This part closes the opening in a floor robot's belly through which the left wheel's swinging arm is fitted, and holds the arm's pivot from below. Datum: robot centre on the floor, nose to −y, z up, mm.

- Opening: x 66.4 to 141.9, y −69.3 to −24, its front outer corner cut back. The belly is flat at z 10 to radius 135, then rises 0.39 in 1. Round (102, −86) a dish rises 0.65 in 1, from z 10 at radius 28.5 to z 18.5. Lie flush.
- Posts with 1.75 pilots, faces at z 17.1, at (74.6, −63.6), (121, −64.5), (138, −30.5) and (89.5, −28.5).
- Pivot axis: y −46.4, z 32.5. A sleeve 27.5 across turns at x 82.6 to 85.6, and a 6 mm stub at x 132 to 134.7. Both swing 24°.
- Keep free for wheel and arm: x 93.4 to 134.4 behind y −33, and x 111.5 to 134.4 behind y −39.3.
- Downward load: the arm's weight, 2 N.
- Grit and wet floors; 200,000 a year.

The cover has two jobs, skin and bearing, and one ABS moulding does both. Its plate is 2.5 thick and follows the belly's flat, slope and dish, so nothing catches on a rug edge. The parting of the mould follows the same surface. A notch in its rear edge leaves wheel and arm free. At the full 24° the arm's underside, 14.5 from the pivot axis, comes down to z 13.47 over the notch's front edge at y −39.3. By the arm's outer face, at x 131.5, a square edge would stand up to z 13.57, and the two would foul by 0.1. So a bevel at 45° takes the top of that edge down to z 12, which leaves about 0.4 clear.

Two cradles stand on the plate. The inner one is 3 thick and 24 wide, and holds the sleeve over about 115° at a radius of 14. It has no undercut, so the cover simply goes up from below. The outer one is a small block, hollowed to a radius of 3.12 under the 6 mm stub. The body's own half-bearings close over both from above.

Four screws are ample for 2 N. Each passes through a pad 7 across that meets its post at z 17.1, and the heads lie sunk, with their seats at z 15.5, out of reach of the floor.

CAD program (build123d, mm):

```python
"""Left wheel cover."""

import functools
import math
from build123d import *

DRAFT = 0.6  # degrees, on pads, cradles and counterbores; the plate's edge and the screw holes are straight
WALL = 2.5
PILOT = 1.75
CLEAR = 2.4
RIM = 160.5  # body radius
BELLY = 10  # underside of the chassis floor
FLAT, EDGE = 135, 20  # the belly is flat to this radius, then rises to this height at the rim
RAMP, RAMP_RISE = 107, 0.17  # between the brushes it starts to rise here
SEAM = 22  # chassis meets top shell
STEP, STEP_Y = 18, (66.5, 73.5)  # raised underside over the tank, and the slope up to it
FINE = 0.5
COARSE = 0.7
PINION = 12
CLUSTER = 34
THIRD = 44
THIRD_PINION = 14
OUTPUT = 30
PITCH = FINE * (PINION + CLUSTER) / 2
ARM_PINS = (PITCH, 2 * PITCH, 2 * PITCH + FINE * (PINION + THIRD) / 2)
ARM = ARM_PINS[2] + COARSE * (THIRD_PINION + OUTPUT) / 2
WHEEL_R = 32.5
AXLE_Y = 6
ARM_X = 112
PIVOT_Y = AXLE_Y - ARM
TRUNNION_D = 6
JOURNAL_R = 14
WELL_X, WELL_Y = (93.4, 113.2, 132.2, 134.4), (-61.9, -39.3, -33, 22.5, 40.5)
COVER = ((66.6, -69, 7), (124, -69, 6), (133, -61.8, 3), (135.6, -51, 0), (141.6, -34, 3), (141.6, -24.2, 2), (66.6, -24.2, 10))
COVER_SCREWS, COVER_SEAT, PAD_D, PAD_T = ((74.6, -63.6), (121, -64.5), (138, -30.5), (89.5, -28.5)), 15.5, 7, 1.6
SADDLE_X = (69, 82.2, 86)
BRUSH = (102, -86)
DISH_R = 28.5
DISH_TOP = 18.5


def rect(x0, x1, y0, y1, r=0):
    with BuildSketch() as outline:
        with Locations(((x0 + x1) / 2, (y0 + y1) / 2)):
            RectangleRounded(abs(x1 - x0), abs(y1 - y0), r) if r else Rectangle(abs(x1 - x0), abs(y1 - y0))
    return outline.sketch


def patch(centre, length, width, r=0):
    return rect(centre[0] - length / 2, centre[0] + length / 2, centre[1] - width / 2, centre[1] + width / 2, r)


def discs(d, *centres):
    with BuildSketch() as outline:
        with Locations(*[c[:2] for c in centres or [(0, 0)]]):
            Circle(d / 2)
    return outline.sketch


def shape(*corners):
    """A polygon; a third number rounds that corner."""
    face = Face(Wire.make_polygon([c[:2] for c in corners]))
    for x, y, r in (c for c in corners if len(c) > 2 and c[2]):
        face = face.fillet_2d(r, [face.vertices().sort_by_distance((x, y, 0))[0]])
    with BuildSketch() as outline:
        add(face)
    return outline.sketch


def pairs(*points):
    return [(side * p[0], *p[1:]) for p in points for side in (1, -1)]


def prism(outline, z0, z1, draft=DRAFT, plane=Plane.XY):
    """The outline at z0, drawn to z1 and narrowing on the way."""
    solids = []
    for face in outline.faces():
        solid = Solid.extrude(face.moved(Pos(0, 0, z0)), (0, 0, z1 - z0))
        if draft:
            walls = [f for f in solid.faces() if abs(f.normal_at().Z) < 0.5]
            solid = solid.draft(walls, Plane((0, 0, z0), z_dir=(0, 0, z1 - z0)), draft)
        solids.append(solid.moved(plane.location))
    return Part(solids)


def turned(profile, at=(0, 0), start=0, end=360):
    """A profile in (radius, height), revolved between two bearings."""
    return Solid.revolve(profile.face().moved(Plane.XZ.location), end - start, Axis.Z).moved(Location((*at[:2], 0), (0, 0, start - 90)))


def pad(outline, z0, z1, draft=DRAFT, plane=Plane.XY):
    add(prism(outline, z0, z1, draft, plane))


def holes(centres, z0, z1, d=PILOT):
    return prism(discs(d, *centres), z0, z1, 0)


def cut(*tools):
    add(list(tools), mode=Mode.SUBTRACT)


BRUSH_BEARING = math.degrees(math.atan2(BRUSH[0], -BRUSH[1]))


@functools.cache
def underside(lift=0):
    """The air under the belly, with its surface raised square to itself by lift."""
    rise, dish, step = (EDGE - BELLY) / (RIM - FLAT), 0.65, (STEP - BELLY) / (STEP_Y[1] - STEP_Y[0])
    line = lambda slope, run: BELLY + slope * run + lift * math.hypot(1, slope)
    knee = lambda slope: lift * math.tan(math.atan(slope) / 2)
    with BuildPart() as air:
        add(turned(shape((0, 0), (175, 0), (175, line(rise, 175 - FLAT)), (FLAT - knee(rise), BELLY + lift), (0, BELLY + lift))))
        add(turned(shape((RAMP - 10, 1), (160, 1), (160, line(RAMP_RISE, 160 - RAMP)), (RAMP - 10, line(RAMP_RISE, -10))), start=-BRUSH_BEARING, end=BRUSH_BEARING))
        crown = DISH_R - (DISH_TOP - BELLY) / dish + knee(dish)
        add([turned(shape((0, 2), (DISH_R + 5, 2), (DISH_R + 5, line(dish, -5)), (crown, DISH_TOP + lift, 14 + lift), (0, DISH_TOP + lift)), at) for at in pairs(BRUSH)])
        pad(shape((STEP_Y[0] - 5, 3), (180, 3), (180, STEP + lift), (STEP_Y[1] - knee(step), STEP + lift), (STEP_Y[0] - 5, line(step, -5))), -180, 180, 0, Plane.YZ)
    return air.part


def screw_pads(centres, seat, z0=BELLY):
    return prism(discs(PAD_D, *centres), z0, seat + PAD_T)


def counterbores(centres, seat, z0=BELLY):
    return prism(discs(4.9, *centres), z0 - 1, seat), holes(centres, seat, seat + 5, CLEAR)


with BuildPart() as cover:
    pad(shape(*COVER) - rect(WELL_X[0], WELL_X[3], WELL_Y[2], 0) - rect(ARM_X - 0.5, WELL_X[3], WELL_Y[1], 0, 1.5), BELLY, SEAM, 0)
    add(underside(WALL), mode=Mode.INTERSECT)
    add(screw_pads(COVER_SCREWS, COVER_SEAT))
    # lower halves of the arm's two bearings
    add(prism(rect(SADDLE_X[1] + 0.4, SADDLE_X[2] - 0.4, PIVOT_Y - 12, PIVOT_Y + 12), BELLY, WHEEL_R - 5)
        - prism(discs(2 * JOURNAL_R, (PIVOT_Y, WHEEL_R)), 0, ARM_X, 0, Plane.YZ))
    add(prism(patch((WELL_X[2] + 1.3, PIVOT_Y), 2.7, TRUNNION_D + 0.3), BELLY, WHEEL_R - 1.6)
        - prism(discs(TRUNNION_D + 0.24, (PIVOT_Y, WHEEL_R)), ARM_X, RIM, 0, Plane.YZ))
    cut(underside())
    # bevel on the notch's front edge, which clears the arm at its full drop
    cut(prism(shape((WELL_Y[1] - 3, BELLY + 5), (WELL_Y[1] + 1, BELLY + 1), (WELL_Y[1] + 1, BELLY + 5)), WELL_X[1], WELL_X[2], 0, Plane.YZ))
    cut(*counterbores(COVER_SCREWS, COVER_SEAT), prism(discs(4.5, (129.2, -53.8)), BELLY, BELLY + 3))

result = cover.part
```
